Design the link between a lifting actuator's rod and the tool that it presses on the floor. Pushing down, it must load the tool through a coil spring and let it float. Pulling up, it must lift the tool positively.

All heights are from the tool's pin.
- Tool: a 10 mm pin across a fork 60 mm wide inside, with 30 free below the pin.
- Rod: 20 mm in diameter, with a 10 mm cross pin 98 up at mid-float and its end at 88. That pin has 27 between head and clip.
- Spring: 18 mm outside, 76 long at mid-float, under the rod's end.
- Float: 14 each way.
- Actuator force: up to 900 N either way.
- Dirty water and detergent run over it.
- Two per machine, 600 a year.

The rod and the spring both want a round guide, so the link is a turned cup: 28 mm outside, with a 20.24 mm bore that lets the rod slide. Its floor lies at 12, which gives the spring its 76 mm.

I choose brass C360. It runs well against a steel pin and rod, doesn't rust and turns quickly.

A milled slot, 10.1 wide and 38 long, gives the pin its 14 mm each way and stops it at both ends. Flats 26 mm apart let the rod pin's head and clip sit close. They leave walls 2.88 mm thick. Above the slot stand 7 mm of metal. With 450 N on each wall, taken as a simple beam, the stress is 450 × 10.1 / 4 / (2.88 × 7² / 6) = 48 N/mm², well within brass.

The lower end is solid and reamed for the tool's pin. It ends 11 mm below the pin. A 5 mm cross hole just above the floor drains the cup, which would otherwise hold water around the spring.

CAD program (CadQuery, mm):

```python
"""Slotted link."""

import cadquery as cq

SIDES = (1, -1)  # right, left

PIN_D = 10
LINK_D, LINK_BORE, LINK_FLOOR, LINK_TOP, LINK_PIN, LINK_DRAIN, FLOAT = 28, 20.24, 12, 124, 98, 5, 14
LINK_FLATS = 26


def link_profile():
    r, bore = LINK_D / 2, LINK_BORE / 2
    return [(0, -11), (r - 1, -11), (r, -10), (r, LINK_TOP - 1), (r - 1, LINK_TOP), (bore + 0.5, LINK_TOP), (bore, LINK_TOP - 0.5), (bore, LINK_FLOOR), (0, LINK_FLOOR)]


def link_slot():
    return (
        cq.Workplane("YZ", origin=(0, 0, LINK_PIN))
        .slot2D(PIN_D + 2 * FLOAT, PIN_D + 0.1, 90)
        .extrude(LINK_D, both=True)
    )


def cross_hole(z, d):
    return cq.Workplane("YZ", origin=(0, 0, z)).circle(d / 2).extrude(40, both=True)


flats = (
    cq.Workplane("XY", origin=(0, 0, 2 * LINK_PIN - LINK_TOP))
    .pushPoints([(s * (LINK_FLATS / 2 + LINK_D) / 2, 0) for s in SIDES])
    .rect(LINK_D - LINK_FLATS / 2, 18)
    .extrude(2 * (LINK_TOP - LINK_PIN))
)

link = (
    cq.Workplane("XZ")
    .polyline(link_profile())
    .close()
    .revolve(360, (0, 0), (0, 1))
    .cut(flats)
    .cut(cross_hole(0, PIN_D))
    .cut(cross_hole(LINK_FLOOR + LINK_DRAIN / 2 + 0.5, LINK_DRAIN))
    .cut(link_slot())
)

result = link
```
